Background: the closing force of a door closer is set by moving a spring seat along a screw that turns but stays in place. Design the screw. Zero is the inner face of a thrust washer, 10.5 x 20 x 2 mm, in the end plug.

- Outward: a 10.2 mm hole through the plug, an O-ring 9.5 x 2 in a 13.3 mm gland, and the plug's face at 9.3 mm. A plastic eccentric with an 8.9 mm bore is pressed on between 9.6 and 13.8 mm, where the screw must end.
- Inward: the seat, 12 mm long, is keyed against turning and tapped to suit. Its travel starts 3 mm from zero and is 30 mm in 20 turns, with a positive stop at both ends. Clockwise, seen from outside, moves it inward.
- Anything beyond the seat must pass inside a 16.4 mm spring.
- Thrust: 2.5 kN from the springs, plus 120 bar of oil on the stem.
- The setting must hold by itself. Turned with a hex key.
- 200,000 a year.

Thirty millimetres in 20 turns fixes the pitch at 1.5 mm. Because the screw stays put and clockwise must push the seat away, the thread is left-hand. M10 suits the plug's hole, and its lead angle of 3° is well below the friction angle, so it locks itself.

An 18 mm collar, 3 mm thick, takes the thrust: 2.5 kN plus 0.9 kN from the oil, about 20 MPa on the washer. It is also the seat's stop at low power. At the other end an 8 mm tip has a 3 mm cross hole for a spring pin, whose near side stands 42 mm from the collar: 30 mm of travel plus the seat's 12 mm.

The outer end has a 9 mm knurl, 4.5 mm long, for the eccentric, and a 4 mm hex socket.

A headed shape with rolled thread and knurl suits cold heading in 23MnB4, hardened and tempered. Only the cross hole is drilled.

CAD program (FreeCAD, mm):

```python
"""Power screw. z points inward from the collar's inner face, which lies 3 mm inward of the brief's zero."""

import math

import FreeCAD as App
import Part
from FreeCAD import Vector

POWER_D = 10
POWER_PITCH = 1.5
COLLAR_D = 18
COLLAR_T = 3
STEM_L = 13.8
POWER_KEY = 4
TIP_D = 8
TIP_L = 5.5
STOP_D = 3
KNURL_D = 9
KNURL_L = 4.5
SEAT_L = 12
SIZE_TURNS = (0, 2, 5, 8, 13, 20)  # of the power screw, for sizes 1 to 6
POWER_TRAVEL = SIZE_TURNS[-1] * POWER_PITCH


def turned(*outline):
    """The solid of revolution about z of an outline of (diameter, z)."""
    points = [Vector(d / 2, 0, z) for d, z in outline]
    profile = Part.Face(Part.makePolygon(points + points[:1]))
    return profile.revolve(Vector(0, 0, 0), Vector(0, 0, 1), 360)


end, tail = POWER_TRAVEL + SEAT_L, -COLLAR_T - STEM_L
body = turned(
    (0, tail), (KNURL_D - 0.8, tail), (KNURL_D, tail + 0.4), (KNURL_D, tail + KNURL_L),
    (POWER_D - 0.5, tail + KNURL_L), (POWER_D, tail + KNURL_L + 0.5),
    (POWER_D, -COLLAR_T), (COLLAR_D, -COLLAR_T), (COLLAR_D, 0), (POWER_D - 1, 0), (POWER_D - 1, POWER_PITCH),
    (POWER_D, POWER_PITCH), (POWER_D, end - 1), (TIP_D, end - 1), (TIP_D, end + TIP_L), (0, end + TIP_L),
)
stop_hole = Part.makeCylinder(
    STOP_D / 2, 2 * TIP_D, Vector(-TIP_D, 0, end + STOP_D / 2), Vector(1, 0, 0)
)
key_r = POWER_KEY / math.cos(math.pi / 6) / 2  # 4 mm hex key
corners = [
    Vector(key_r * math.cos(i * math.pi / 3), key_r * math.sin(i * math.pi / 3), tail)
    for i in range(6)
]
key_socket = Part.Face(Part.makePolygon(corners + corners[:1])).extrude(Vector(0, 0, POWER_KEY))

result = body.cut(stop_hole).cut(key_socket)
Part.show(result)
```
